Job: the floor of a tilting camera mount that rides on top of a quadcopter. What stands on it weighs about 0.33 kg, and a full-thrust climb makes that 8 N. It is out in the weather, and every gram up there costs flight time.

Origin under the camera's tilt axis, on the aircraft's centre plane; y points rearward. Four rubber dampers hold the plate from below at (±30, -41) and (±30, 21.5), each by a 5.4 mm neck with a groove 2.5 mm high. The mount's two uprights stand on top, with M2 screws at (±40.25, -24) and (±40.25, 12). At (-40.25, 12) the motor overhangs the foot, so a screwdriver can reach that screw only from below. The camera's lead comes up at (-41, 0) in a 3.5 mm sleeve.

Should the rubber tear, two M2 shoulder screws hanging from the plate at (±30, 10) must keep the camera on board. Quantity: 800 a year.

Everything meets this part at one level, so a flat plate will do. It is 2.5 mm thick because the dampers' grooves are, laser-cut from 6061-T6 and anodised for the weather.

The outline, 89 x 76.5 mm with slanted corners, goes just round the feet and dampers. Three windows take out half of the plate, about 22 g of 45. Cross webs of 3.5 to 4 mm remain between the side strips, which carry the load from the uprights to the dampers; 8 N over four points needs no more.

Three of the foot holes are tapped M2 in the plate, with six turns of thread, and their screws come from above. The fourth is a 2.4 mm clearance hole, because that screw comes from below and its thread has to be in the foot. The shoulder screws are tapped in as well, so nothing on this plate needs a nut.

The lead's hole is repeated on the other side.

CAD program (CadQuery, mm):

```python
"""Base plate, drawn in the aircraft's coordinates: the brief's origin lies at x = 0, y = -54, and the plate's underside at z = 130.5."""

import cadquery as cq

SIDES = (1, -1)  # left, right
CLEAR = {1.6: 1.8, 1.7: 2.0, 2: 2.4, 2.5: 2.9}  # clearance holes
UV_AT = (8.2, -54, 188.5)
UPRIGHT_X = 36.5
UPRIGHT_T = 7.5
FOOT_SCREW_YS = (-78, -42)
LEAD_X = -41
LEAD_HOLE = 3.5
PLATE_Z, PLATE_T, PLATE = 130.5, 2.5, [(36, -102), (44.5, -89), (44.5, -38), (37, -25.5)]
TOP_DAMPERS = [(30, -95), (30, -32.5)]
RAIL_Z = (120, 124)
TOP_DAMPER = dict(body=11, height=6.5, wall=1.2, foot=8, neck=5.4, lip=1.1, low=RAIL_Z[1] - RAIL_Z[0], high=PLATE_T, tail=11.5)
CATCH_AT = (30, -44)


def both(half):
    """An outline that is symmetric about x = 0, from its +x half."""
    return [*half, *((-x, y) for x, y in reversed(half) if x)]


def mirrored(points):
    return [(side * x, y) for x, y in points for side in SIDES]


PLATE_TOP = PLATE_Z + PLATE_T


def foot_screws(side):
    """The motor upright's disc overhangs its heel, so that screw comes from below."""
    return [(side * (UPRIGHT_X + UPRIGHT_T / 2), y) for y in FOOT_SCREW_YS]


plate = (
    cq.Workplane("XY", origin=(0, 0, PLATE_Z))
    .polyline(both(PLATE))
    .close()
    .extrude(PLATE_T)
    .edges("|Z")
    .fillet(2)
)

for y, width, length in ((-87.5, 46, 22), (-62, 70, 22), (-38.5, 46, 18)):
    window = (
        cq.Workplane("XY", origin=(0, y, PLATE_Z))
        .rect(width, length)
        .extrude(PLATE_T)
        .edges("|Z")
        .fillet(4)
    )
    plate = plate.cut(window)

*tapped_spots, heel = (spot for side in SIDES for spot in foot_screws(side))

plate = (
    plate.copyWorkplane(cq.Workplane("XY", origin=(0, 0, PLATE_TOP)))
    .pushPoints(mirrored(TOP_DAMPERS))
    .hole(TOP_DAMPER["neck"])
    .pushPoints([*tapped_spots, *mirrored([CATCH_AT])])
    .hole(2)  # tapped M2
    .pushPoints([heel])
    .hole(CLEAR[2])
    .pushPoints(mirrored([(LEAD_X, UV_AT[1])]))
    .hole(LEAD_HOLE)
)

result = plate
```
